Design the cover for the heel of a robot hand's palm, including the ball of the thumb; objects of up to 5 kg may rest on it and should not slide. With heights from the wrist face and depths from the wrist's centre line, it meets a 56 mm collar at 6 mm, the 113 mm wide palm cover along a seam at about 85 mm (76 mm at the little finger's edge, 92 mm at the thumb's) and the back cover 5 mm behind the centre line, and it screws to a frame 17 mm in front, at (0, 14) with M2.5 and (44, 71) with M1.6. Inside are a 25 mm fan centred at (0, 33) that needs air, and, 68 mm up, a gear 22.4 mm across on an upright shaft at x 26, 33.5 mm in front, which has a 16 mm thrust bearing at the seam; 200 covers are made a year, and no tool may be bought for a piece over 100 mm.

Clearing the gear pushes the skin out to about 48 mm in front of the centre line, and the palm makes the cover 113 mm wide. That is past the size for which a tool may be bought, so it is sintered in PA12 and painted. Printing also gives the inward shelf along the seam and the screw bosses without slides.

The wall is 2.0 mm. Grip grooves 0.7 mm deep, at a pitch of 2.8 mm, leave 1.3 mm beneath them, over the gear too. With the ball of the thumb only 0.5 mm further back, a relief for the gear would thin the wall to 1.6 mm and leave 0.9 mm under the grooves, just where an object may rest. The grooves fade out toward both sides, and the part near the collar stays smooth.

Two bosses reach back to the frame and carry the load into it. Their screw heads bear on 3.2 mm of nylon, deep in the recesses. A 1.7 mm shelf stiffens the upper edge, opened where the frame and the gear's shaft pass. At the little finger's front corner this opening is bevelled by 2.5 mm, which still clears the frame by 0.7 mm. A sharp corner would cut into the wall and leave about 0.5 mm under the top groove, too thin to sinter soundly. Six slots 1.6 mm wide lie in front of the fan.

CAD program (build123d, mm):

```python
"""Heel cover."""

import math
from bisect import bisect
from collections import namedtuple
from functools import cache
from itertools import accumulate
from build123d import *

COLLAR_H = 6
PALM_HALF = 56.6
SEAM_Y = 5
SEAM_Z = 85
COVER_WALL = 1.7
RIB_H = 0.7
HEEL_RIB_PITCH = 2.8
HEEL_POINTS = 30
SIDE_BAND = 11
BLEND_RISE = 14
SEAM_RISE = 7
SHELF_EDGE = -19.5
THENAR_SCREW, WRIST_SCREW = (44, 71), (0, 14)
VENT_X, VENT_ROWS = -1, [(27, 12), (30.5, 16), (34, 13)]  # height, length of each of two slots
HEEL_ROWS = [(6, -28, 28, -28.4, 0, 2.25, 2.25), (13, -28.6, 30, -28.6, 0, 2.25, 2.25), (21, -32, 39, -28.8, 1.5, 2.5, 2.5), (30, -40, 48, -29, 5, 3, 2.8),
             (40, -50, 53, -29.2, 11, 3.8, 3), (52, -56, 56, -29.6, 16.5, 5, 3.2), (64, -PALM_HALF, PALM_HALF, -30, 19, 6, 3.2), (90, -PALM_HALF, PALM_HALF, -30, 19, 6.5, 3.3)]
FRAME_FRONT = -17
COVER_HEAD = FRAME_FRONT - 3.2  # where the heads of the covers' screws bear
MODULE = 0.7
WHEEL_TEETH = 29
WHEEL_W = 4.8
THUMB_X = 26
THUMB_Y = -33.5
THUMB_WHEEL_Z = 68
THUMB_THRUST = (8, 16, 5)
Y = Vector(0, 1, 0)
Z = Vector(0, 0, 1)


def sin(angle):
    return math.sin(math.radians(angle))


def cos(angle):
    return math.cos(math.radians(angle))


def front(y=0):
    """Sketch in (x, z); extrudes toward the palm side, -y."""
    return Plane.XZ.offset(-y)


def level(z=0):
    return Plane.XY.offset(z)


def closed(corners):
    """A face from corners (start, middle or None, end): arcs joined by straight lines."""
    edges = []
    for (a, m, b), (following, _, _) in zip(corners, corners[1:] + corners[:1]):
        if m is not None:
            edges.append(Edge.make_three_point_arc(a, m, b))
        if (following - b).length > 1e-6:
            edges.append(Edge.make_line(b, following))
    return Face(Wire(edges))


def outline(*points):
    """A polygon through (u, v), or (u, v, radius) for a rounded corner."""
    corners = []
    for before, here, after in zip(points[-1:] + points[:-1], points, points[1:] + points[:1]):
        p = Vector(*here[:2])
        if len(here) == 2 or not here[2]:
            corners.append((p, None, p))
            continue
        u, v = (Vector(*before[:2]) - p).normalized(), (Vector(*after[:2]) - p).normalized()
        half = math.acos(u.dot(v)) / 2
        leg = here[2] / math.tan(half)
        corners.append((p + u * leg, p + (u + v).normalized() * (here[2] / math.sin(half) - here[2]), p + v * leg))
    return closed(corners)


def hull(*circles):
    """A belt round circles (u, v, radius), given anticlockwise."""
    pairs = zip(circles, circles[1:] + circles[:1])
    normals = [math.atan2(b[1] - a[1], b[0] - a[0]) - math.acos((a[2] - b[2]) / math.dist(a[:2], b[:2])) for a, b in pairs]
    corners = []
    for (u, v, r), start, end in zip(circles, normals[-1:] + normals[:-1], normals):
        a, m, b = (Vector(u + r * math.cos(t), v + r * math.sin(t)) for t in (start, start + (end - start) % math.tau / 2, end))
        corners.append((a, m if r else None, b))
    return closed(corners)


Bore = namedtuple("Bore", "kind d at way depth through mouth", defaults=(True, 0))
COARSE = {1.6: 0.35, 2: 0.4, 2.5: 0.45, 3: 0.5, 4: 0.7, 6: 1}


def pilot_depth(hole):
    return hole.depth + 1.5 * COARSE[hole.d] + 0.1


def bores(holes):
    """What the holes take away."""
    cutters = []
    for h in holes:
        r = h.d / 2
        points = [(0, 0), (h.mouth / 2, 0), (r, h.mouth / 2 - r)] if h.mouth else [(0, 0), (r, 0)]
        points.append((r, h.depth))
        if h.kind == "tap" and not h.through:
            core = r - COARSE[h.d] / 2
            points += [(core, h.depth), (core, pilot_depth(h)), (0, pilot_depth(h) + core * 0.36)]
        elif h.kind == "ream" and not h.through:
            core = r - 0.075
            points += [(core, h.depth), (core, h.depth + 0.6), (0, h.depth + 0.6 + core * 0.36)]
        else:
            points.append((0, h.depth + 0.6 * r * (h.kind == "drill" and not h.through)))
        half = Face(Wire.make_polygon([(u, 0, v) for u, v in points]))
        cutters.append(Plane(h.at, z_dir=h.way).location * Solid.revolve(half, 360, Axis.Z))
    return cutters


def drill(holes):
    """Cuts the holes into the part that is being built."""
    if holes:
        add(bores(holes), mode=Mode.SUBTRACT)


def ease(t):
    t = min(max(t, 0), 1)
    return t * t * (3 - 2 * t)


def between(rows, at):
    """The row at that place, on curves through the given rows that never overshoot them."""
    rates = [[(v - u) / (b[0] - a[0]) for u, v in zip(a, b)] for a, b in zip(rows, rows[1:])]
    slopes = [rates[0], *([2 * p * q / (p + q) if p * q > 0 else 0 for p, q in zip(a, b)] for a, b in zip(rates, rates[1:])), rates[-1]]
    k = min(max(bisect([r[0] for r in rows], at) - 1, 0), len(rows) - 2)
    h = rows[k + 1][0] - rows[k][0]
    t = (at - rows[k][0]) / h
    return [(1 + 2 * t) * (1 - t) ** 2 * a + t * (1 - t) ** 2 * h * p + t * t * (3 - 2 * t) * b + t * t * (t - 1) * h * q
            for a, b, p, q in zip(rows[k], rows[k + 1], slopes[k], slopes[k + 1])]


def spaced(points, count):
    """count + 1 points at even steps along a line through the given ones."""
    run = [0, *accumulate(math.dist(a, b) for a, b in zip(points, points[1:]))]
    spots = [(bisect(run, s := run[-1] * k / count) - 1, s) for k in range(1, count)]
    inner = [Vector(points[i]) + (Vector(points[i + 1]) - Vector(points[i])) * ((s - run[i]) / (run[i + 1] - run[i])) for i, s in spots]
    return [Vector(points[0]), *inner, Vector(points[-1])]


def seam_drop(x):
    """How far the seam between the palm panels falls toward the little finger's side."""
    return 9 * max((5 - x) / (5 + PALM_HALF), 0) ** 3


@cache
def heel_line(z):
    """Points round the heel of the hand at that height, from the thumb side to the little finger's."""
    _, x0, x1, face, ball, little, thumb = between(HEEL_ROWS, z)
    points = []
    for t in range(181):
        fullness = thumb if t < 90 else little
        x = (x0 + x1) / 2 + (x1 - x0) / 2 * math.copysign(abs(cos(t)) ** (2 / fullness), cos(t))
        roll = (5 - 2.5 * ease(x / 20)) * ease((z - SEAM_Z + seam_drop(x) + 11) / 14)
        depth = SEAM_Y - face + ball * ease((x + 10) / 34) - roll
        points.append((x, SEAM_Y - depth * (abs(sin(t)) ** (2 / fullness) if 0 < t < 180 else 0), z))
    return spaced(points, HEEL_POINTS)


def ribbed(p):
    """1 where the heel has its ribs, falling to 0 in the smooth bands down both sides and in the blend under the ball of the thumb."""
    band_edge = -2 - SIDE_BAND * ease(-p.X / 30)
    return ease((band_edge - p.Y) / 5) * ease((p.Z - 19 - BLEND_RISE * ease((p.X - 15) / 35)) / 3)


def heel_section(z, depth=0, droop=0, groove=False):
    """The line that lies depth under the heel's skin. It droops with the seam, and a groove runs out where the ribs end."""
    points = []
    for i in range(HEEL_POINTS + 1):
        whole, part = divmod(z - droop * seam_drop(heel_line(round(z))[i].X), 1)
        low, high, end = heel_line(whole), heel_line(whole + 1), i in (0, HEEL_POINTS)
        inward = (-Y if i == 0 else Y if end else (low[i + 1] - low[i - 1]).normalized()).cross(Z)
        p = low[i] + (high[i] - low[i]) * part
        sunk = depth * (ribbed(p) if groove else 1)
        points.append(p + inward * sunk * math.hypot(1, (high[i] - low[i]).dot(inward)) + Y * (0.3 + sunk / 2) * end)
    return Wire([Edge.make_spline(points, parameters=list(range(len(points)))), Edge.make_line(points[-1], points[0])])


def heel_body():
    """The heel of the hand with the ball of the thumb: a smooth neck under grip ribs."""
    neck, sections = 20, []
    for z in (SEAM_Z - 3.2 - k * HEEL_RIB_PITCH for k in reversed(range(22))):
        sections += [heel_section(z + dz, depth, (z - neck) / (SEAM_Z - neck), True) for dz, depth in ((-0.65, 0), (0, RIB_H), (0.65, 0))]
    ribs = Solid.make_loft([heel_section(neck), *sections, heel_section(SEAM_Z + 0.8, droop=1), heel_section(SEAM_Z + SEAM_RISE + 1)], ruled=True)
    return ribs.fuse(Solid.make_loft([heel_section(z) for z in range(COLLAR_H, neck + 1, 2)]), glue=True)


def heel_room(wall):
    return Solid.make_loft([heel_section(z, wall) for z in range(COLLAR_H - 2, SEAM_Z + 4, 4)])


def band(height, z0, z1, x0=-62, x1=62):
    """The strip between two copies of the curve z = height(x), raised by z0 and z1."""
    xs = [x0 + (x1 - x0) * k / 12 for k in range(13)]
    low, high = ([Vector(x, height(x) + z) for x in xs] for z in (z0, z1))
    return Face(Wire([Edge.make_spline(low), Edge.make_line(low[-1], high[-1]), Edge.make_spline(high[::-1]), Edge.make_line(high[0], low[0])]))


def seam_band(z0, z1):
    return band(lambda x: SEAM_Z - seam_drop(x), z0, z1)


def heel_shoulder(gap=0):
    """Beyond the thumb the seam sweeps up."""
    low, high = SEAM_Z + gap - 0.2, SEAM_Z + gap + SEAM_RISE
    return outline((40, low - 1), (63, low - 1), (63, high), (53, high, 5), (45, low, 8), (40, low))


WHEEL_PITCH_R = MODULE * WHEEL_TEETH / 2
WHEEL_R = WHEEL_PITCH_R + 1.5 * MODULE

wall = COVER_WALL + 0.3
with BuildPart() as cover:
    add(heel_body())
    split(bisect_by=front(SEAM_Y))
    with BuildPart(mode=Mode.SUBTRACT):  # the room, under a shelf and round two screw bosses
        add(heel_room(wall))
        with BuildSketch(front(SEAM_Y + 3)):
            add(seam_band(-COVER_WALL, 30))
        extrude(amount=60, mode=Mode.SUBTRACT)
        with BuildSketch(front(FRAME_FRONT)):
            with Locations(THENAR_SCREW):
                Circle(2.9)
            with Locations(WRIST_SCREW):
                Circle(3.7)
        extrude(amount=35, mode=Mode.SUBTRACT)
    with BuildSketch(front(SEAM_Y + 3)):
        add(seam_band(0, 30))
        add(heel_shoulder(), mode=Mode.SUBTRACT)
    extrude(amount=60, mode=Mode.SUBTRACT)
    with BuildSketch(level(74.1)):  # the shelf opens for the frame and the thumb's thrust bearing
        half = PALM_HALF - wall - 0.6
        add(outline((-half, 10), (-half, -10), (-53.5, SHELF_EDGE + 2.5), (-50.8, SHELF_EDGE), (52.8, SHELF_EDGE), (half, -6), (half, 10)))  # bevelled to spare the wall
        add(hull(*((THUMB_X, y, THUMB_THRUST[1] / 2 + 0.4) for y in (THUMB_Y, -15))))
    extrude(amount=20, mode=Mode.SUBTRACT)
    with Locations((THUMB_X, THUMB_Y, THUMB_WHEEL_Z)):  # keeps 0.5 mm free round the thumb's wheel; the wall as drawn already clears it
        Cylinder(WHEEL_R + 0.5, WHEEL_W + 1.2, mode=Mode.SUBTRACT)
    with BuildSketch(front(-22)):  # vent
        for z, length in VENT_ROWS:
            with Locations(*((VENT_X + s * (length / 2 + 1), z) for s in (-1, 1))):
                SlotOverall(length, 1.6)
    extrude(amount=20, mode=Mode.SUBTRACT)
    drill([h for (x, z), head, shank in ((THENAR_SCREW, 3.5, 1.9), (WRIST_SCREW, 5.2, 2.9))
           for h in (Bore("flat", head, (x, COVER_HEAD, z), -Y, 30), Bore("drill", shank, (x, FRAME_FRONT, z), -Y, 4))])

result = cover.part
```
